- This is the beam of a folding rotor arm, between its pivot and its motor mount. Distances run outward from the pivot's vertical axis; the rotor's axis is at 172 mm.
- Inner end: a slit clamp of 18.05 mm bore grips from -7 to 21 mm. A nylon bush with a 15.8 mm spigot is glued into the end.
- A vertical sleeve, 7.54 mm across, passes right through at 0.
- Outer end: an 18 mm clamp grips from 65 to 105 mm. A 2.5 mm dowel enters from above at 100.5 mm and sets the rotor upright.
- Two leads of 2.8 mm and one of 1.6 mm run inside, past the sleeve.
- Load: 15 N upward at the rotor. The rotor may rise 1 mm at most.
- 600 a year. Woven carbon is not available.

Both clamps want a round 18 mm outside, and the leads want a hollow. An extruded aluminium 6063-T6 tube gives both; it is then sawn to 112 mm, drilled and anodised.

A 1 mm wall leaves a 16 mm bore, which takes the bush's spigot. Beside the sleeve there is (16 - 7.54) / 2 = 4.2 mm, enough for a 2.8 mm lead.

I = 1,936 mm⁴. At the inner clamp's face the stress is 15 × 151 × 9 / 1,936 = 10.5 MPa. With only 44 mm of tube free between the clamps, the tube's bending lifts the rotor by less than 0.1 mm.

The sleeve's hole is 7.6 mm through both walls, so the sleeve slides through the tube and does not spread it. The dowel's hole is 2.6 mm and pierces the upper wall only. Its 0.1 mm of play lets the rotor lean about a third of a degree each way.

CAD program (CadQuery, mm):

```python
"""Front tube."""

import cadquery as cq

TUBE_D, TUBE_WALL, TUBE_TAIL = 18, 1, 7
FRONT_REACH = 172
SLEEVE_HOLE = 7.6
KEY_HOLE = 2.6
KEY_INSET = 4.5
BLOCK_X = -67
reach = FRONT_REACH

tube = (
    cq.Workplane("YZ")
    .workplane(offset=-TUBE_TAIL)
    .circle(TUBE_D / 2)
    .circle(TUBE_D / 2 - TUBE_WALL)
    .extrude(TUBE_TAIL + reach + BLOCK_X)
)
sleeve_hole = cq.Workplane("XY").circle(SLEEVE_HOLE / 2).extrude(TUBE_D, both=True)
key_hole = (
    cq.Workplane("XY")
    .center(reach + BLOCK_X - KEY_INSET, 0)
    .circle(KEY_HOLE / 2)
    .extrude(TUBE_D)
)

result = tube.cut(sleeve_hole).cut(key_hole)
```
